This is the blade for the clockwise rotors of a spraying drone, seen from above. Two blades make a 762 mm propeller, and each hangs on an upright pivot 36 mm from the rotor's axis. A pair lifts 67 N at about 3,000 rpm for minutes on end, and 132 N at 4,400 rpm for seconds.

Measured from the pivot along the blade: a 7075 tang, 3.04 mm thick and 24 mm wide with round ends, runs from -12 to 38 mm. It has a 10 mm eye at the pivot and four 7 mm holes at (12, 0), (21, ±5.5) and (31, 0). Pivot and tang are sized for a pull of 4.4 kN. A bush, 10 mm outside and 8 mm long, is pressed into the eye afterwards.

The hub leaves 8.3 mm of height for the root, and its wall stands 14.3 mm from the pivot. Sun, damp, chemicals and grit. We need 1,200 a year, all alike in weight.

Blades must match in shape and weight, and a mould repeats both. I use PA6-GF30, moulded over the tang.

The root is 28 mm wide and 8 mm thick, so the tang has 2 mm of nylon round its edge and about 2.5 mm above and below. The nylon that fills the tang's four holes takes the pull in shear: 4,400 N over eight 38.5 mm² faces is 14 MPa. An 11.5 mm mouth on each side leaves the metal round the eye bare, where the mould's pins hold the tang.

The chord grows to 92 mm at 102 mm from the pivot and falls to 47 mm at the tip. The pitch falls from 12 degrees at the widest chord to 7 at the tip, where the air meets the blade faster.

The section is up to 5.9 mm thick near the nose and thin behind. That keeps its mass forward, which works against flutter. It thins to 2.6 mm at the tip, where mass adds most to the pull. Edges are 1 mm blunt, so the mould fills. The leading edge lies on the clockwise side.

CAD program (CadQuery, mm):

```python
"""Blade CW."""

import cadquery as cq

ROOT_W = 28
ROOT_T = 8
ROOT_L = 56
TANG_W, TANG_T, TANG_L, ANCHOR_D, ANCHORS = 24, 3.04, 50, 7, ((12, 0), (21, -5.5), (21, 5.5), (31, 0))
EYE_MOUTH = 11.5  # left by the mould's pins, whose shoulders hold the tang
BLADE_ROWS = (  # from the pivot: leading edge y and z, trailing edge y and z, thickness, camber
    (7, 7.5, 0, -7.5, 0, 5.9, 0), (16, 14, 0.8, -14, -0.6, 5.9, 0.2), (28, 25, 2.5, -24, -2.5, 5.9, 0.8), (44, 31, 4, -33, -6, 5.9, 1.6),
    (62, 33, 4.5, -44, -10, 5.9, 2.2), (82, 33.5, 4.5, -53, -13.5, 5.9, 2.5), (102, 33.5, 4.5, -56, -15, 5.9, 2.5), (124, 33, 4.5, -54, -14, 5.9, 2.3),
    (155, 32.5, 4.5, -48, -11, 5.9, 2), (190, 31.5, 4.5, -42.5, -8.5, 5.9, 1.6), (228, 30, 4.5, -37, -6.5, 5.5, 1.3), (266, 28.5, 4.5, -32, -4.5, 4.7, 1),
    (305, 26.5, 4.5, -27, -3, 3.7, 0.8), (345, 24.5, 4.5, -22.5, -1.5, 2.6, 0.6))
BLADE_SECTION = ((0, 0), (0.06, 0.8), (0.2, 1), (0.38, 0.9), (0.58, 0.38), (0.8, 0.08), (1, 0))  # share of the chord, share of the thickness
BLADE_EDGE, TIP_ROUND = 1, 9


def make_blade_tang():
    return (
        cq.Workplane("XY")
        .pushPoints([((TANG_L - TANG_W) / 2, 0)])
        .slot2D(TANG_L, TANG_W)
        .pushPoints(ANCHORS)
        .circle(ANCHOR_D / 2)
        .extrude(TANG_T / 2, both=True)
    )


def blade_section(row):
    """One cambered section with blunt edges: its points above and below."""
    s, lead_y, lead_z, trail_y, trail_z, thick, camber = row
    above, below = [], []
    for c, full in BLADE_SECTION:
        y = lead_y + (trail_y - lead_y) * c
        mid = lead_z + (trail_z - lead_z) * c + camber * 4 * c * (1 - c)
        half = BLADE_EDGE / 2 + (thick - BLADE_EDGE) / 2 * full
        above.append(cq.Vector(s, y, mid + half))
        below.append(cq.Vector(s, y, mid - half))
    return above, below


def even_spline(points):
    return cq.Edge.makeSpline(points, parameters=[float(i) for i in range(len(points))])


def blade_wire(row):
    above, below = blade_section(row)
    return cq.Wire.assembleEdges([
        even_spline(above),
        cq.Edge.makeLine(above[-1], below[-1]),
        even_spline(below[::-1]),
        cq.Edge.makeLine(below[0], above[0]),
    ])


def blade_body():
    """The blade's outside, with its eye."""
    tip, lead, _, trail = BLADE_ROWS[-1][:4]
    plan = (
        cq.Workplane("XY")
        .polyline([(0, -200), (tip - 0.3, trail + 1), (tip - 0.3, lead - 1), (0, 150)])
        .close()
        .extrude(20, both=True)
        .edges("|Z and >X")
        .fillet(TIP_ROUND)
    )
    root = (
        cq.Workplane("XY")
        .pushPoints([(ROOT_L / 2 - ROOT_W / 2, 0)])
        .slot2D(ROOT_L, ROOT_W)
        .extrude(ROOT_T / 2, both=True, taper=1)
    )
    eye = cq.Workplane("XY").circle(EYE_MOUTH / 2).extrude(ROOT_T, both=True)
    loft = cq.Solid.makeLoft([blade_wire(row) for row in BLADE_ROWS])
    return cq.Workplane(obj=loft).intersect(plan).union(root).cut(eye)


def make_blade_ccw():
    return blade_body().cut(make_blade_tang())


result = make_blade_ccw().mirror("XZ")
```
